A tilting rotary table needs a foot that ties its gear housing and its support bracket to a machine table with 18 mm T-slots, 63, 80 or 100 mm apart, one of them under the centre line, using M16 T-bolts. Measured from the left end, the centre line and the machine table, the housing stands on x 0 to 138, with M12 threads at x 20 and 120, y ±65, and 8 mm pin holes at (20, 35) and (120, -35); the bracket stands on x 326 to 377 over a 5 mm shim, with 11 mm holes at x 336 and 367, y ±103, and 8 mm pins at x 359, y ±60. Between them a cradle swings at 125 mm radius about an axis 160 mm up, under 3.9 kN of load and in coolant; 300 a year.

The two supports must stay in line, so one plate carries both. It is C45 flat bar, milled to 377 x 225 x 24 mm, which leaves 11 mm under the swinging cradle.

The thickness suits the screws. The M12 heads sink 13 mm from below and leave 11 mm to clamp. The bracket's M10 threads are 17.5 mm deep and stay blind.

Four slots of 58 x 20 mm lie between housing and bracket, at y ±80. An M16 bolt can stand anywhere from 59 to 101 mm off the centre line, so it reaches T-slots at 63, 80 and 100 mm.

Two crossed keyways, 18 wide and 5 deep, take guide blocks. Each has two M6 threads. The housing's pin holes are reamed 7.98 mm for a press fit. The bracket's go right through, so they can be reamed once the axis is aligned. Upright edges are broken 0.4 mm for the hands. Two M10 threads sit in the front edge.

The part in CadQuery (millimetres):

```python
"""Base."""

import cadquery as cq

PITCH = {3: 0.5, 4: 0.7, 5: 0.8, 6: 1, 8: 1.25, 10: 1.5, 12: 1.75}
CLEAR = {3: 3.4, 4: 4.5, 5: 5.5, 6: 6.6, 8: 9, 10: 11, 12: 13.5}
HEAD = {3: 5.5, 4: 7, 5: 8.5, 6: 10, 8: 13, 10: 16, 12: 18}
BREAK = 0.4  # chamfer of cut edges that a hand meets
TABLE_X = 236
HALF = 112.5
BASE_L, BASE_T, GUIDE_W, GUIDE_DEEP, GUIDE_X, GUIDE_Y = 377, 24, 18, 5, (50, 330), (-80, 80)  # guide blocks for T-slot 18, in either keyway
BOLT_PITCH, BOLT_Y, BOLT_SLOT = 100, 80, (58, 20, 6)  # for M16 in T-slots 63, 80 or 100 apart


def drilled(face, places, d, depth):
    return face.pushPoints(places).circle(d / 2).extrude(depth)


def gripping(face, places, d, depth):
    """Reamed under size, for a dowel that is pressed into steel."""
    return drilled(face, places, round(0.998 * d, 2), depth)


def tap_drill(d, depth):
    """Diameter and depth of the hole under a thread."""
    return round((d - PITCH[d]) * 20) / 20, depth + 2 * PITCH[d]


def tapped(face, places, d, depth):
    return drilled(face, places, d, depth).union(drilled(face, places, *tap_drill(d, depth)))


def counterbored(face, places, m, depth, sunk):
    return drilled(face, places, CLEAR[m], depth).union(drilled(face, places, HEAD[m] + 1, sunk))


# Each face looks into the steel
BOTTOM = cq.Workplane("XY")
KEYWAY = cq.Workplane("XY", origin=(0, 0, GUIDE_DEEP))
TOP = cq.Workplane("YX", origin=(0, 0, BASE_T))  # places as (y, x)
SIDE = cq.Workplane("ZX", origin=(0, -HALF, 0))  # places as (z, x)

HOUSING_SCREWS = [(x, y) for x in (20, 120) for y in (-65, 65)]
HOUSING_DOWELS = [(35, 20), (-35, 120)]
BRACKET_SCREWS = [(y, x) for y in (-103, 103) for x in (336, 367)]
BRACKET_DOWELS = [(359, y) for y in (-60, 60)]  # reamed once the axis is aligned
GUIDE_SCREWS = [(x, 0) for x in GUIDE_X] + [(TABLE_X, y) for y in GUIDE_Y]

slot_length, slot_width, slot_radius = BOLT_SLOT
bolt_slot = cq.Sketch().rect(slot_width, slot_length).vertices().fillet(slot_radius)
bolt_slots = (
    cq.Workplane("XY", origin=(TABLE_X, 0, 0))
    .rarray(BOLT_PITCH, 2 * BOLT_Y, 2, 2)
    .placeSketch(bolt_slot)
    .extrude(BASE_T)
)

base = (
    cq.Workplane("XY", origin=(BASE_L / 2, 0, 0))
    .box(BASE_L, 2 * HALF, BASE_T, centered=(True, True, False))
    .edges("|Z")
    .chamfer(BREAK)
    .cut(cq.Workplane("XY", origin=(BASE_L / 2, 0, 0)).box(BASE_L, GUIDE_W, GUIDE_DEEP, centered=(True, True, False)))
    .cut(cq.Workplane("XY", origin=(TABLE_X, 0, 0)).box(GUIDE_W, 2 * HALF, GUIDE_DEEP, centered=(True, True, False)))
    .cut(bolt_slots)
    .cut(counterbored(BOTTOM, HOUSING_SCREWS, 12, BASE_T, 13))
    .cut(gripping(TOP, HOUSING_DOWELS, 8, 13))
    .cut(gripping(BOTTOM, BRACKET_DOWELS, 8, BASE_T))
    .cut(tapped(KEYWAY, GUIDE_SCREWS, 6, 11))
    .cut(tapped(TOP, BRACKET_SCREWS, 10, 17.5))
    .cut(tapped(SIDE, [(BASE_T / 2, 313), (BASE_T / 2, 355)], 10, 16))
)

result = base
```
